Main side member of a delivery cart. Coordinates (y rearward, z up) in mm from the floor under the drive axle. Inner face 88 from centre; length 600, top at z 341.

- M6 studs: floor (0, ±150, ±262; 62), ribs (±142; 125, 255), drive (0, ±60; 309), casters (±222; 147) and (±190, ±254; 129).
- M6 nuts: drive (±113; 92, 122); roof bars on top, 111 from centre, y 0, ±220.
- 5 mm rivet holes: (−193; 84, 188), (−166, −112, 112, 245; 223); end plates, 109 from centre, front z 72, 146, 234, 311, rear 70, 110, 160, 200, 311.
- Scanner bracket, M5: (−204; 240, 295), upper one adjustable.
- Motor: 60 square, centre z 247, moves +15/−13.
- Laser at z 191, clear forward of −207.
- Cable grommets, 20 mm: (−112; 300), (268; 285).
- Hand access: y 168–240, z 248–308. The mirrored right wall shares the blank and also passes a lock cam: y 275–277, z 124–159.
- Casters: 400 N, 90 outboard. 200 yearly.

One folded sheet can carry all these neighbours, so the wall is laser-cut 5052 aluminium, which folds without cracking.

The casters set the thickness. 400 N at 92 mm from the sheet's middle bends it with 37 N m. A strip 90 mm wide, less two stud holes, has a section modulus of 78 × 4²/6 = 208 mm³, which gives 177 MPa. Yield is typically about 190 MPa, but only about 160 MPa is guaranteed. So 4 mm just holds alone in typical sheet, and 3 mm would not. The riveted cross members share this load.

A 36 mm flange along the top carries the roof bars, and 31 mm flanges at the ends take the end plates. All turn outward and leave the inside smooth.

The laser's notch, z 162 to 215, is open to the front, so the front flange is in two pieces. The motor's window is 68 × 98 mm and leaves at least 4 mm round it over the whole travel. The scanner's upper hole is a slot, for levelling.

The model, in FreeCAD:

```python
"""Left wall."""

import math
import FreeCAD as App
import Part
from FreeCAD import Vector

BEND_R = {1.5: 1.5, 2: 2, 3: 4, 4: 5, 5: 8, 6: 6}  # inside radius by sheet thickness
CLEAR = {3: 3.4, 4: 4.5, 5: 5.5, 6: 6.6}
CLINCH = {3: (4.2, 6.3, 1.5), 4: (5.4, 7.9, 2), 5: (6.4, 8.7, 2), 6: (8.7, 11, 4)}  # hole, body, height
RIVET_HOLE = 5
THIN = 2
TUNNEL_X, WALL_T, END_Y = 88, 4, 300
WALL_Z = (53, 341)
WALL_TOP_LEG, WALL_END_LEG = 36, 31
NOTCH_Y, NOTCH_Z = -207, (162, 215)  # the laser's fan passes through the walls here
MOTOR_WINDOW = (68, 200, 298)  # width, bottom, top
FLOOR_STUDS = [(y, 62) for y in (-262, -150, 0, 150, 262)]
END_RIVET_X, END_RIVET_Z = 109, {"bumper": (72, 146), "front": (234, 311), "rear": (70, 200, 311)}
BULKHEAD_RIVETS = [(-193, 84), (-193, 188)]
TRAY_RIVET_Z = 223
TRAY_RIVET_Y = {"drive": (-166, -112), "power": (112, 245)}
RIB_STUD_Y = 142
RIB_STUD_Z = (125, 255)
BAR_X = 111
BAR_SCREW_Y = (-220, 0, 220)
WALL_GROMMETS = [(-112, 300), (268, 285)]
WALL_GROMMET_HOLE = 20
CASTER_Y = 222
CASTER_H = 100
FOOT_STUDS = [(-32, 29), (32, 29), (0, 47)]
GATE_LOCK = (-65, 150)
LOCK_L = 25
HINGE_HOLE_Y = (-25, 25)
GATE_HINGE_Z = 135
CRADLE_SCREWS = [(-204, 240), (-204, 295)]
WHEEL_D = 200
AXLE_Z = WHEEL_D / 2
HANGER_STUDS, HANGER_SCREWS = [(x, 209) for x in (-60, 0, 60)], [(x, y) for x in (-113, 113) for y in (-8, 22)]
FLAT = App.Rotation()
SECTION = App.Rotation(Vector(1, 0, 0), 90)  # u = x, v = z, depth = -y
ENDWISE = App.Rotation(Vector(1, 1, 1), 120)  # u = y, v = z, depth = x


def setback(t):
    """From a flange's outer face to the start of its bend."""
    return BEND_R[t] + t


def window(x0, x1, y0, y1, r):
    """A cutter for a rectangular opening with rounded corners."""
    block = Part.makeBox(x1 - x0, y1 - y0, WALL_T + 2, Vector(x0, y0, -1))
    return block.makeFillet(r, [e for e in block.Edges if e.BoundBox.ZLength > 1])


def slot(centre, length, d):
    """A cutter for a slot along x, length between the centres of its ends."""
    x, y = centre
    h, r = length / 2, d / 2
    a, b = Vector(x - h, y - r, -1), Vector(x + h, y - r, -1)
    c, e = Vector(x + h, y + r, -1), Vector(x - h, y + r, -1)
    edges = [
        Part.LineSegment(a, b).toShape(),
        Part.Arc(b, Vector(x + h + r, y, -1), c).toShape(),
        Part.LineSegment(c, e).toShape(),
        Part.Arc(e, Vector(x - h - r, y, -1), a).toShape(),
    ]
    return Part.Face(Part.Wire(edges)).extrude(Vector(0, 0, WALL_T + 2))


def holes(points, d, z0=-1, z1=6, plane=FLAT):
    """Cutters for round holes."""
    axis = plane.multVec(Vector(0, 0, 1))
    return [Part.makeCylinder(d / 2, z1 - z0, plane.multVec(Vector(u, v, z0)), axis) for u, v in points]


def flange(a, b, t, leg):
    """A flange bent up along a to b, leg high outside. The sheet lies to the left and ends where the bend starts."""
    a, b = Vector(*a), Vector(*b)
    along = (b - a).normalize()
    out = Vector(along.y, -along.x, 0)
    inner, outer = BEND_R[t], setback(t)
    k = math.sqrt(0.5)

    def at(u, v):
        return a + out * u + Vector(0, 0, v)

    edges = [
        Part.Arc(at(0, 0), at(outer * k, outer - outer * k), at(outer, outer)).toShape(),
        Part.LineSegment(at(outer, outer), at(outer, leg)).toShape(),
        Part.LineSegment(at(outer, leg), at(inner, leg)).toShape(),
        Part.LineSegment(at(inner, leg), at(inner, outer)).toShape(),
        Part.Arc(at(inner, outer), at(inner * k, outer - inner * k), at(0, t)).toShape(),
        Part.LineSegment(at(0, t), at(0, 0)).toShape(),
    ]
    return Part.Face(Part.Wire(edges)).extrude(b - a)


DRIVE_STUDS = [(x, AXLE_Z + y) for x, y in HANGER_STUDS]
DRIVE_SCREWS = [(x, AXLE_Z + y) for x, y in HANGER_SCREWS]
CASTER_STUDS = [(end * CASTER_Y + y, CASTER_H + z) for end in (-1, 1) for y, z in FOOT_STUDS]
RIB_STUDS = [(end * RIB_STUD_Y, z) for end in (-1, 1) for z in RIB_STUD_Z]
GATE_RIVET_Z = tuple(GATE_HINGE_Z + y for y in HINGE_HOLE_Y)
TRAY_RIVETS = [(y, TRAY_RIVET_Z) for row in TRAY_RIVET_Y.values() for y in row]


def make_left_wall():
    """X runs rearward, Y up, Z outward from the battery tunnel."""
    end, top = END_Y - setback(WALL_T), WALL_Z[1] - setback(WALL_T)
    low, high, cam = WALL_Z[0] + 5, top - 6, END_Y + THIN - LOCK_L
    sheet = Part.makeBox(2 * end, top - WALL_Z[0], WALL_T, Vector(-end, WALL_Z[0], 0))
    sheet = sheet.cut([
        window(-2 * END_Y, NOTCH_Y, *NOTCH_Z, 2),
        window(-MOTOR_WINDOW[0] / 2, MOTOR_WINDOW[0] / 2, *MOTOR_WINDOW[1:], 4),
        window(cam - 4, cam + 0.2, GATE_LOCK[1] - 26, GATE_LOCK[1] + 9, 1),  # takes the door lock's cam
        window(168, 240, 248, 308, 10),  # hand hole to the fuses
        slot(CRADLE_SCREWS[1], 3, CLEAR[5]),
    ])
    wall = sheet.multiFuse([
        flange((end - 6, top), (6 - end, top), WALL_T, WALL_TOP_LEG),
        flange((end, low), (end, high), WALL_T, WALL_END_LEG),
        flange((-end, NOTCH_Z[0] - 4), (-end, low), WALL_T, WALL_END_LEG),
        flange((-end, high), (-end, NOTCH_Z[1] + 5), WALL_T, WALL_END_LEG),
    ]).removeSplitter()
    cutters = holes(BULKHEAD_RIVETS + TRAY_RIVETS, RIVET_HOLE)
    cutters += holes(FLOOR_STUDS + RIB_STUDS + DRIVE_STUDS + CASTER_STUDS, 6)
    cutters += holes(DRIVE_SCREWS, CLINCH[6][0])
    cutters += holes(CRADLE_SCREWS[:1], CLEAR[5])
    cutters += holes(WALL_GROMMETS, WALL_GROMMET_HOLE)
    cutters += holes([(y, BAR_X - TUNNEL_X) for y in BAR_SCREW_Y], CLINCH[6][0], -WALL_Z[1] - 1, -top, SECTION)
    cutters += holes([(z, END_RIVET_X - TUNNEL_X) for z in END_RIVET_Z["rear"] + GATE_RIVET_Z], RIVET_HOLE, end, END_Y + 1, ENDWISE)
    cutters += holes([(z, END_RIVET_X - TUNNEL_X) for z in END_RIVET_Z["bumper"] + END_RIVET_Z["front"]], RIVET_HOLE, -END_Y - 1, -end, ENDWISE)
    return wall.cut(cutters)


result = make_left_wall()
Part.show(result)
```
